- Sets by hand how fast trapped air escapes at the end of an air cylinder's stroke.
- Depths count from the mouth of its stepped hole: 8 mm bore from 1.8 to 6.5, M5 x 0.5 thread to 14, then a 2.5 mm orifice whose edge lies at 15.9.
- Air arrives through a 2 mm cross hole centred at 12.7 and leaves by the orifice.
- A circlip's inner face at 1.7 keeps the needle in; its lugs leave 4 mm clear in the middle.
- A 6 x 1 O-ring must seal in the 8 mm bore.
- Fully open: at least 2 mm² of flow. Shut: closed at the orifice.
- Holds its setting under vibration; 15 bar and short higher pulses.
- 40,000 a year.

Fine control comes from a slim cone on a fine thread. The cone leans 12 degrees a side, from a 3.2 mm stem to a 1.5 mm tip. Three turns lift it 1.5 mm and open about 2.2 mm² at the orifice.

The head's top sits at 3.2 mm when shut and meets the circlip after those three turns. Below the head, 0.5 mm stays free, so the cone always seats first.

The thread is 4.5 mm long. Shut, it ends at 11.7 mm, where the cross hole begins; open, about seven turns still hold.

A groove in the 7.9 mm head squeezes the O-ring by a fifth. This seals the bore, and its friction keeps the setting. The head has a socket for a 2.5 mm key, which passes between the circlip's lugs.

Brass turns cleanly. Cone, thread and groove are cut in one chucking, so they run true; the socket is broached afterwards and the needle nickel plated.

CAD program (CadQuery, mm):

```python
"""Cushion needle. z = 0 is the top of the head, which stops against the circlip."""

import math
import cadquery as cq

BREAK = 0.3
DRILL_POINT = 140
SQUEEZE = 0.2  # of an O-ring's cord
GROOVE_WIDTH = 1.4  # times the cord
NEEDLE_BORE = 8
NEEDLE_M = 5
NEEDLE_PITCH = 0.5
NEEDLE_CORE_DEPTH = 15.5
ORIFICE_D = 2.5
NEEDLE_TURNS = 3
NEEDLE_HEAD_D, NEEDLE_HEAD_L = NEEDLE_BORE - 0.1, 2.8
NEEDLE_RING = (6, 1)
NEEDLE_RELIEF_D, NEEDLE_RELIEF_L, NEEDLE_THREAD_L = 4.3, 1.2, 5.7  # shut, the thread ends short of the bleed hole and of the tap's lead
NEEDLE_STEM_D, NEEDLE_TIP_D, NEEDLE_CONE = 3.2, 1.5, 12
NEEDLE_KEY, NEEDLE_KEY_DEPTH, NEEDLE_KEY_MOUTH = 2.55, 2, 3.2  # for a 2.5 key, ISO 2936
NEEDLE_PILOT_D, NEEDLE_PILOT_DEPTH = 2.6, 2.3
CLIP_T = 0.8
CLIP_EDGE = 0.9


def tan(degrees):
    return math.tan(math.radians(degrees))


def drill_point(d):
    return d / 2 / tan(DRILL_POINT / 2)


def groove(ring, bore):
    """Root diameter and width of the groove for an O-ring that seals in this bore."""
    return bore - 2 * ring[1] * (1 - SQUEEZE), ring[1] * GROOVE_WIDTH


NEEDLE_CORE = NEEDLE_M - NEEDLE_PITCH
NEEDLE_SEAT_DEPTH = NEEDLE_CORE_DEPTH + drill_point(NEEDLE_CORE - ORIFICE_D)
NEEDLE_OPEN_DEPTH = CLIP_EDGE + CLIP_T
NEEDLE_SHUT_DEPTH = NEEDLE_OPEN_DEPTH + NEEDLE_TURNS * NEEDLE_PITCH
NEEDLE_SEAT_Z = NEEDLE_SHUT_DEPTH - NEEDLE_SEAT_DEPTH
NEEDLE_CONE_Z = NEEDLE_SEAT_Z + (NEEDLE_STEM_D - ORIFICE_D) / 2 / tan(NEEDLE_CONE)
NEEDLE_TIP_Z = NEEDLE_SEAT_Z - (ORIFICE_D - NEEDLE_TIP_D) / 2 / tan(NEEDLE_CONE)
NEEDLE_THREAD_Z = -NEEDLE_HEAD_L - NEEDLE_THREAD_L


def half_section(points):
    """The outline (diameter, z) of a round piece or bore, on one side of the z axis."""
    return cq.Workplane("XZ").polyline([(d / 2, z) for d, z in points]).close()


def ring_section(inner, outer, z, width):
    return half_section([(inner, z), (outer, z), (outer, z + width), (inner, z + width)])


root, width = groove(NEEDLE_RING, NEEDLE_BORE)
neck = -NEEDLE_HEAD_L - NEEDLE_RELIEF_L

needle = half_section([
    (0, 0), (NEEDLE_HEAD_D, 0), (NEEDLE_HEAD_D, -NEEDLE_HEAD_L),
    (NEEDLE_RELIEF_D, -NEEDLE_HEAD_L), (NEEDLE_RELIEF_D, neck), (NEEDLE_M, neck),
    (NEEDLE_M, NEEDLE_THREAD_Z + BREAK), (NEEDLE_M - 2 * BREAK, NEEDLE_THREAD_Z),
    (NEEDLE_STEM_D, NEEDLE_THREAD_Z), (NEEDLE_STEM_D, NEEDLE_CONE_Z), (NEEDLE_TIP_D, NEEDLE_TIP_Z), (0, NEEDLE_TIP_Z),
]).revolve(360, (0, 0), (0, 1))

ring_groove = ring_section(root, NEEDLE_BORE, -(NEEDLE_HEAD_L + width) / 2, width).revolve(360, (0, 0), (0, 1))

pilot = half_section([
    (0, 0), (NEEDLE_KEY_MOUTH, 0), (NEEDLE_PILOT_D, (NEEDLE_PILOT_D - NEEDLE_KEY_MOUTH) / 2),
    (NEEDLE_PILOT_D, -NEEDLE_PILOT_DEPTH), (0, -NEEDLE_PILOT_DEPTH - drill_point(NEEDLE_PILOT_D)),
]).revolve(360, (0, 0), (0, 1))

key = (
    cq.Workplane("XY")
    .polygon(6, NEEDLE_KEY, circumscribed=True)
    .extrude(-NEEDLE_KEY_DEPTH)
    .rotate((0, 0, 0), (0, 0, 1), 30)
)

result = needle.cut(ring_groove).cut(pilot).cut(key)
```
